- One of four rods that hold an air cylinder's two end caps against its barrel.
- Datum: the barrel's lower end.
- Lower cap: M8 thread, 16 deep, going down from the datum.
- Upper cap: 9 mm clearance hole; washer seat at 178, then a 1.6 washer and a 6.8 nut. The cap's top is at 191 and nothing may stand above it.
- The rod runs 59.4 from the cylinder axis, beside a barrel of 106 outside.
- Air at 9 bar pulls 1.8 kN on each rod. The nuts are tightened to 12 Nm, about 7.5 kN.
- Outdoors, hosed down.
- 6,000 a year.

At 6,000 a year the rod should need no turning. I take drawn C45 wire of 7.14 mm, the pitch diameter of M8, so threads can be rolled straight onto it. The wire is straightened, cut off, chamfered and rolled at both ends, then zinc plated.

The length is 205: 16 in the lower cap and 189 above the datum, which passes the nut by 2.6 and stays 2 below the cap's top. Each thread is 16 long. That fills the lower hole, and at the top it starts below the washer, so the nut cannot run out of thread.

The 7.5 kN of tightening gives about 205 MPa in the thread and 187 in the shank. It is four times the air's pull, so the caps stay seated.

The model, in OpenSCAD:

```openscad
// Tie rod. M8 is rolled on both ends; the wire has the thread's pitch diameter.
// z = 0 is the rod's lower end, 16 below the datum.

$fn = 96;

TIE_D = 8;
TIE_WIRE = 7.14;
TIE_IN = 16;
TIE_L = 205;
BREAK = 0.5;

rotate_extrude()
    polygon([
        [0, 0],
        [TIE_D / 2 - BREAK, 0],
        [TIE_D / 2, BREAK],
        [TIE_D / 2, TIE_IN],
        [TIE_WIRE / 2, TIE_IN],
        [TIE_WIRE / 2, TIE_L - TIE_IN],
        [TIE_D / 2, TIE_L - TIE_IN],
        [TIE_D / 2, TIE_L - BREAK],
        [TIE_D / 2 - BREAK, TIE_L],
        [0, TIE_L]
    ]);
```
